- Touch shell round the front half of a 5 kg floor robot that runs at 0.4 m/s. It moves 3 mm rearward against about 3 N.
- Origin: floor under the body's centre; x left, y rear, z up, mm; 270° is straight ahead.
- Body wall behind: radius 166 at z 21, leaning in 0.6°.
- A retaining ring closes it from below: radii 169.5–173, 1.8 thick, underside z 27.3, with eyes 5.7 across round its screws. It slides into a gap in the body wall, z 27.2–29.5. ST2.2 screws on radius 171.4 at 183, 202.5, 242, 260, 280, 306.7, 330 and 354°.
- At 224° a brush arm swings out: arch 98 wide at z 27.3, 77 at z 47.5. The ring lines it, with screws above at 214 and 235°.
- Views to keep open: lidar, z 62–78 over x ±144; camera and jets, x ±61, z 41–68; right-hand sensor, y −49 to −11, z 45–75.
- A trim is welded on at z 94.5; tinted panes close the lidar view's outer parts from behind.
- Sills up to 25 mm pass underneath.
- Yearly need: 200,000.

A knock brings ½ × 5 × 0.4² = 0.4 J, and the shell is half open to sensors, so it needs a tough plastic and a stiff lower edge. PC-ABS is injection moulded, with one slide for the front openings and one for the right-hand window.

- The wall is 4.3 mm thick low down and thins to 2.5 mm at the top.
- A lip at z 27.3 to 31.3 stands out to radius 176.5 and touches first. Its inner face at 169.5 is 3.6 mm from the body, so 0.6 mm remains after the 3 mm stroke. Full round screw bosses would stand further in, to radius 169.0, and at 260 and 280° leave less than 0.2 mm. The tolerance of so large a moulding can use that up, and the shell would then touch the body before its stroke ends. So the bosses are trimmed to radius 169.5, which leaves 0.6 mm there too; 1 mm of wall stays beside their pilot holes.
- A 1.8 mm rebate takes the ring flush. Ten bosses with pilot holes take its screws, two of them above the arch.
- The arch cuts the lip, so a band as deep as the lip runs round it.
- Two 3.8 mm posts at x ±81 tie the top rail to the lower wall across the lidar slit. They also part the open middle from the two wings with panes.
- The slide's draft narrows the lidar slit toward its ends, by 0.9 mm at top and bottom at x ±144. Drawn from z 62 to 78 with its upper ends at x ±144, it would be open there only from about z 63 to 75. So it is drawn from z 61 to 79, with its upper ends at x ±147, and at x ±144 it is open from z 61.9 to 78.1. The panes' designer is asked to make them 1 mm higher at top and bottom, z 59 to 81 instead of 60 to 80, so that 2 mm stays for their glue.

The part in build123d (millimetres):

```python
"""Bumper."""

from collections import namedtuple
from math import cos, hypot, radians, sin, tan
from build123d import *

DRAFT = 0.6
Screw = namedtuple("Screw", "d length head high pilot clear boss")
BIG = Screw(2.9, 9.5, 5.5, 2.4, 2.3, 3.2, 6.5)  # thread-forming, ST2.9
SMALL = Screw(2.2, 6.5, 4.2, 1.8, 1.75, 2.4, 4.6)  # thread-forming, ST2.2
SIDES = (1, -1)  # left, right
HEIGHT = 98
LIP_R = 176.5
BUMPER_R = 175.2
BUMPER_Z = 27.3
BUMPER_TOP = 94.5
STRIP_R = (169.5, 173)
STRIP_T = 1.8
NOTCH_ANGLE, NOTCH_Z, NOTCH_HALF = 224, 47.5, (49, 38.5)
STRIP_SCREW_R, STRIP_SCREWS, NOTCH_SCREWS = 171.4, (183, 202.5, 242, 260, 280, 306.7, 330, 354), (214, 235)
SLIT_Z, SLIT_X, SLIT_POST_X, WINDOW_X, WINDOW_Z = (61, 79), (150, 147), 81, (71, 63), 38  # the slit is larger than the lidar's view by what the slide's draft takes
SIDE_WINDOW = ((-61, 78, 3), (-61, 47, 3), (-50, 35, 3), (-10, 35, 3), (-10, 78, 3))
CUT, KEEP = Mode.SUBTRACT, Mode.INTERSECT


def polar(r, angle, about=(0, 0)):
    return (about[0] + r * cos(radians(angle)), about[1] + r * sin(radians(angle)))


def discs(d, *spots):
    with BuildSketch(mode=Mode.PRIVATE) as s:
        with Locations(*(spots or [(0, 0)])):
            Circle(d / 2)
    return s.sketch


def rect(x0, x1, y0, y1, r=0):
    with BuildSketch(mode=Mode.PRIVATE) as s:
        with Locations(((x0 + x1) / 2, (y0 + y1) / 2)):
            RectangleRounded(abs(x1 - x0), abs(y1 - y0), r) if r else Rectangle(abs(x1 - x0), abs(y1 - y0))
    return s.sketch


def outline(*corners):
    """A closed outline; a corner (x, y, r) is rounded."""
    points = [c[:2] for c in corners]
    if sum(a[0] * b[1] - a[1] * b[0] for a, b in zip(points, points[1:] + points[:1])) < 0:
        points.reverse()
    with BuildSketch(mode=Mode.PRIVATE) as s:
        Polygon(*points, align=None)
        for x, y, r in (c for c in corners if len(c) == 3):
            fillet(s.vertices().sort_by_distance((x, y, 0))[0], r)
    return s.sketch


def faces_of(sketches):
    return [f for s in (sketches if isinstance(sketches, (list, tuple)) else [sketches]) for f in s.faces()]


def rise(sketches, start, end, mode=Mode.ADD, draft=DRAFT, on=Plane.XY):
    """Extrudes from one level to another, narrowing by the draft on the way."""
    way = on.z_dir * (1 if end > start else -1)
    laid = [on.offset(start) * f for f in faces_of(sketches)]
    return extrude([f if f.normal_at().dot(way) > 0 else -f for f in laid], abs(end - start), dir=way, taper=draft, mode=mode)


def sink(sketches, start, end, draft=DRAFT, on=Plane.XY):
    return rise(sketches, start, end, CUT, draft, on)


def plate(sketches, start, end, mode=Mode.ADD, on=Plane.XY):
    return rise(sketches, start, end, mode, 0, on)


def pierce(sketches, start, end, on=Plane.XY):
    return rise(sketches, start, end, CUT, 0, on)


def spin(*corners, at=(0, 0), mode=Mode.ADD):
    """Revolves an outline of corners (radius, z) about the upright through at."""
    return revolve((Pos(*at) * (Plane.XZ * outline(*corners))).faces(), Axis((*at, 0), (0, 0, 1)), mode=mode)


def tool(sketches, start, end, on=Plane.XY, draft=DRAFT):
    """A drafted solid that stands apart from the piece: a side core, or a body to cut with."""
    with BuildPart(mode=Mode.PRIVATE) as p:
        rise(sketches, start, end, draft=draft, on=on)
    return p.part


def side_core(sketches, tip, far, on):
    """A side core: the sketches are its section at the tip, and it widens on its way out of the mould."""
    grow = abs(far - tip) * tan(radians(DRAFT))
    return tool([Face(f.outer_wire().offset_2d(grow, kind=Kind.INTERSECTION)) for f in faces_of(sketches)], far, tip, on)


def lean(depth):
    """How far a drafted face moves over that depth."""
    return abs(depth) * tan(radians(DRAFT))


def posts(spots, foot, top, d=BIG.boss):
    rise(discs(d + 2 * lean(top - foot), *spots), foot, top)


def pilots(spots, mouth, floor, screw=BIG):
    sink(discs(screw.pilot + 0.05, *spots), mouth, floor)


def spun(*corners, at=(0, 0)):
    with BuildPart(mode=Mode.PRIVATE) as p:
        spin(*corners, at=at)
    return p.part


def radial(angle):
    """An upright plane through the robot's middle that faces outward at that angle."""
    return Plane((0, 0, 0), x_dir=polar(1, angle + 90), z_dir=polar(1, angle))


def notch(by=0.0):
    """The arch through which the side brush swings out, seen from outside."""
    foot, top = NOTCH_HALF
    slope = (foot - top) / (NOTCH_Z - BUMPER_Z)
    half = lambda z: foot - slope * (z - BUMPER_Z) + by * hypot(1, slope)
    return outline((-half(15), 15), (half(15), 15), (half(NOTCH_Z + by), NOTCH_Z + by, 3 + by), (-half(NOTCH_Z + by), NOTCH_Z + by, 3 + by))


STRIP_TOP, BUMPER_TOP_R = BUMPER_Z + STRIP_T, BUMPER_R - 0.9
STRIP_SPOTS = [polar(STRIP_SCREW_R, a) for a in STRIP_SCREWS]
NOTCH_SPOTS = [polar(STRIP_SCREW_R, a) for a in NOTCH_SCREWS]


def in_notch(by):
    return tool(notch(by), 140, 190, radial(NOTCH_ANGLE), 0)


def bumper_side():
    """From the side: the bumper ends at the wheel axis, with a round top corner."""
    return outline((-190, BUMPER_Z - 1), (0, BUMPER_Z - 1), (-lean(HEIGHT - BUMPER_Z), BUMPER_TOP + 2.3, 6), (-190, BUMPER_TOP + 2.3))


def bumper_blank():
    inner = BUMPER_R - 4.3
    with BuildPart() as p:
        spin((STRIP_R[0], BUMPER_Z), (LIP_R, BUMPER_Z), (LIP_R - 0.1, 31.3), (BUMPER_R, 34), (BUMPER_TOP_R, BUMPER_TOP), (inner + 0.9, BUMPER_TOP), (inner, 31.3), (STRIP_R[0] + 0.1, 31.3))
        add(spun((STRIP_R[0] + 0.15, BUMPER_Z), (LIP_R - 0.15, BUMPER_Z), (LIP_R - 0.5, 60), (STRIP_R[0] + 0.5, 60)) & in_notch(4))
        plate(bumper_side(), -190, 190, KEEP, Plane.YZ)
        add(in_notch(0), mode=CUT)
        # the rebate for the retaining strip, and its screws' bosses
        pierce(discs(2 * STRIP_R[1] + 0.3), BUMPER_Z, STRIP_TOP)
        add(tool(discs(2 * STRIP_R[1] + 0.7), 15, 60) & in_notch(STRIP_T), mode=CUT)
        for spots, z in ((STRIP_SPOTS, BUMPER_Z), (NOTCH_SPOTS, NOTCH_Z)):
            pierce(discs(6, *spots), z, z + STRIP_T)
            posts(spots, z + STRIP_T, z + 8, SMALL.boss)
            sink(discs(2 * (STRIP_R[0] + lean(9))), z + 9, z)  # trims the bosses to the lip's inner radius, clear of the body
            pilots(spots, z + STRIP_T, z + 7.1, SMALL)
    return p.part


def bumper_cores():
    (low, high), (wide, narrow), (window_top, window_foot) = SLIT_Z, SLIT_X, WINDOW_X
    middle = outline((-window_foot, WINDOW_Z, 3), (window_foot, WINDOW_Z, 3), (window_top, low), (SLIT_POST_X - 1.6, low), (SLIT_POST_X - 1.6, high), (1.6 - SLIT_POST_X, high), (1.6 - SLIT_POST_X, low), (-window_top, low))
    wings = [outline((side * (SLIT_POST_X + 1.6), low), (side * wide, low, 2), (side * narrow, high, 2), (side * (SLIT_POST_X + 1.6), high)) for side in SIDES]
    front = tool(middle, 182, 145, Plane.XZ).fuse(tool(wings, 182, 75, Plane.XZ), side_core(rect(-153, 153, 35, 81), 180, 230, Plane.XZ))
    return {"-Y": front, "-X": side_core(outline(*SIDE_WINDOW), -155, -230, Plane.YZ)}


blank = bumper_blank()
cores = bumper_cores()

with BuildPart() as p:
    add(blank)
    add(list(cores.values()), mode=CUT)

result = p.part
```
